The robot's last part: grippers bolt to it, and it bolts to the output of the last gear.

Datum: the tool face, on its axis, measuring inward.

- Tool side to ISO 9409-1-31.5-4-M5: 40 mm spigot, 20 H7 recess, four M5 and one 5 H7 pin hole on a 31.5 mm circle.
- Gear side: the output's ring ends at 9 mm depth. In it is a 23 mm bore with a seat at 13 mm, where six M3 threads lie on a 13.8 mm circle. This seat clamps the gear's thin cup and must take the whole clamping force. The ring has a hole for a 3 mm pin, 16 mm off the axis, opposite the tool's pin hole and midway between two of the M3 threads.

Loads: 7 kg with its centre 100 mm ahead of the face; 23 N·m peak torque. Tools are changed often. Indoor air. 1,500 a year.

M5 threads only 6 mm deep, used at every tool change, would wear in aluminium. The flange is therefore of C45 steel, turned, then drilled, reamed and tapped, and blackened, which hardly changes the fits.

The plate is 8.8 mm thick and so stays 0.2 mm off the gear's ring. Only the 23 mm boss, 13 mm from the face, touches its seat, and the clamping force goes where the cup needs it. The 20 mm recess runs 9 mm deep and leaves a 4 mm floor for the six M3 screws, whose heads sink below the tool face.

Those screws lie just 6.9 mm off the axis. With about 3.5 kN each and friction of 0.15 they hold some 22 N·m, short of the 23 N·m peak. A 3 mm dowel at 16 mm radius can carry it all: 23 / 0.016 = 1,440 N, or 203 MPa in shear, which a hardened pin stands. It also fixes the flange's angle.

The model, in build123d:

```python
"""Tool flange. z = 0 is the tool face, and z points out toward the tool: depths are negative."""

import math
from collections import namedtuple
from build123d import *

def ring(d, count, start=0, at=(0, 0)):
    """Points on a bolt circle."""
    return [(at[0] + d / 2 * math.cos(a), at[1] + d / 2 * math.sin(a)) for a in (math.radians(start + 360 * k / count) for k in range(count))]


FLANGE_REACH = 80
PLAY = 0.03  # a pilot is this much under its H7 bore
LEAD_IN = 0.5
PITCH = {2: 0.4, 3: 0.5, 4: 0.7, 5: 0.8, 6: 1, 8: 1.25}  # ISO 261
CLEAR = {2: 2.4, 3: 3.4, 4: 4.5, 5: 5.5, 6: 6.6}  # ISO 273
Gear = namedtuple("Gear", "od flange pcd count screw body spigot depth height output out_pcd out_count out_screw")
GEARS = {"J1": Gear(147, 11, 132, 12, 5, 115, 115, 32.5, 25, 97, 72, 12, 5),
         "J2": Gear(138, 10, 126, 12, 5, 113, 100, 4.5, 40, 110, 96, 16, 5),
         "J3": Gear(115, 9, 102, 12, 4, 90, 90, 27.5, 21, 76, 57, 12, 4),
         "J4": Gear(95, 8, 84, 12, 3, 74, 74, 25.5, 19, 62, 42, 8, 4),
         "J5": Gear(70, 6, 62, 12, 3, 56, 55.5, 1.5, 17.5, 46, 34, 8, 4),
         "J6": Gear(65, 8, 58, 8, 3, 50, 52, 10, 13.5, 41, 13.8, 6, 3)}


def output_holes(joint, at=(0, 0)):
    return ring(GEARS[joint].out_pcd, GEARS[joint].out_count, 180 / GEARS[joint].out_count, at)


J6_SEAT = -57.5
TOOL_SPIGOT, TOOL_RECESS, TOOL_PCD, TOOL_BOSS, TOOL_LENGTH, TOOL_FLOOR = 40, 20, 31.5, 23, 13, 4  # the first three to ISO 9409-1-31.5-4-M5, the others to suit the gear and its screws
TOOL_DOWEL = ring(32, 1)  # clocks the flange on J6's output and carries its peak torque


def plane(axis, at):
    """The plane square to an axis. Points on it are (y, z) for X, (x, z) for Y and (x, y) for Z."""
    return {"X": Plane.YZ.offset(at), "Y": Plane.XZ.offset(-at), "Z": Plane.XY.offset(at)}[axis[-1]]


def sign(way):
    return -1 if way[0] == "-" else 1


def toward(way):
    return Vector(*(sign(way) * (way[-1] == axis) for axis in "XYZ"))


def spot(way, at, point=(0, 0), turn=0):
    """A place on a plane, with its z along way and its x turned from the plane's."""
    base = plane(way, at)
    x_dir = base.x_dir * math.cos(math.radians(turn)) + base.y_dir * math.sin(math.radians(turn))
    return Plane(base.from_local_coords(point), x_dir=x_dir, z_dir=toward(way)).location


def polygon(points, radius=0, grow=0):
    area = sum(a[0] * b[1] - b[0] * a[1] for a, b in zip(points, points[1:] + points[:1]))
    with BuildSketch() as sketch:
        Polygon(*(points if area > 0 else points[::-1]), align=None)
        if grow:
            offset(amount=grow, kind=Kind.INTERSECTION)
        if radius:
            fillet(sketch.vertices(), radius)
    return sketch.sketch


def turned(profile):
    """A solid of revolution about z, from (diameter, z) points."""
    with BuildPart() as part:
        revolve(Plane.XZ * polygon([(d / 2, z) for d, z in profile]), Axis.Z)
    return part.part


Cut = namedtuple("Cut", "kind name way top bottom d at other shape tilt", defaults=(0, ((0, 0),), 0, None, 0))


def drilled(name, way, top, bottom, d, at, sink=0):
    return Cut("drill", name, way, top, bottom, d, at, sink)


def reamed(name, way, top, depth, d, at, through=False):
    return Cut("ream", name, way, top, top - sign(way) * depth, d, at, through)


def tapped(name, way, top, depth, d, at, through=False, tilt=0):
    return Cut("tap", name, way, top, top - sign(way) * depth, d, at, through, tilt=tilt)


def predrill(feature):
    """Diameter of the drill before a tap or reamer, and how much deeper it goes."""
    d, beyond = (feature.d - PITCH[feature.d], 2 * PITCH[feature.d]) if feature.kind == "tap" else (feature.d - 0.2, 1)
    return round(d + 0.001, 1), 0 if feature.other else beyond


def machine(features):
    """Cuts the features out of the part that is being built."""
    tools = []
    for f in features:
        depth, d, tilt = abs(f.top - f.bottom), f.d, Rot(0, f.tilt, 0)
        if f.shape:
            tools += [tilt * Solid.extrude(plane(f.way, f.bottom) * face, toward(f.way) * depth) for face in f.shape.faces()]
            continue
        wall = [(d, 0), (d, -depth)]
        if f.kind == "seat":
            wall = [(d + 2 * LEAD_IN, 0), (d, -LEAD_IN), (d, -depth)]
        if f.kind == "drill" and f.other:
            wall = [(f.other, 0), (d, (d - f.other) / 2), (d, -depth)]
        if f.kind in ("tap", "ream") and not f.other:
            core, beyond = predrill(f)
            wall += [(core, -depth), (core, -depth - beyond)]
        profile = [(0, 0), *wall, (0, wall[-1][1])]
        if f.kind in ("spigot", "step", "ring"):
            profile = [(f.other, 0), (f.other, -depth), (d, -depth)] + ([(d, -LEAD_IN), (d - 2 * LEAD_IN, 0)] if f.kind == "spigot" else [(d, 0)])
        tool = turned(profile).solid()
        tools += [tilt * spot(f.way, f.top, point) * tool for point in f.at]
    add(tools, mode=Mode.SUBTRACT)


Lathe = namedtuple("Lathe", "outside inside")
TOOL_PLATE = FLANGE_REACH + J6_SEAT - GEARS["J6"].height - 0.2
TOOL_FLANGE = Lathe([(TOOL_SPIGOT - 1, 0), (TOOL_SPIGOT - 0.02, -LEAD_IN), (TOOL_SPIGOT - 0.02, -TOOL_PLATE), (TOOL_BOSS - PLAY, -TOOL_PLATE),
                     (TOOL_BOSS - PLAY, LEAD_IN - TOOL_LENGTH), (TOOL_BOSS - 1, -TOOL_LENGTH)],
                    [(TOOL_RECESS + 1, 0), (TOOL_RECESS, -LEAD_IN), (TOOL_RECESS, TOOL_FLOOR - TOOL_LENGTH), (0, TOOL_FLOOR - TOOL_LENGTH), (0, -TOOL_LENGTH)])
TOOL_FLANGE_CUTS = [tapped("tool", "+Z", 0, 6, 5, ring(TOOL_PCD, 4, 45)), reamed("tool pin", "+Z", 0, 5, 5, ring(TOOL_PCD, 1, 180)),
                    drilled("J6 output", "+Z", TOOL_FLOOR - TOOL_LENGTH, -TOOL_LENGTH, CLEAR[3], output_holes("J6")), reamed("drive pin", "-Z", -TOOL_PLATE, 5, 3, TOOL_DOWEL)]
profile = TOOL_FLANGE
features = TOOL_FLANGE_CUTS

with BuildPart() as part:
    add(turned(profile.outside + profile.inside[::-1]))
    if features:
        machine(features)

result = part.part
```
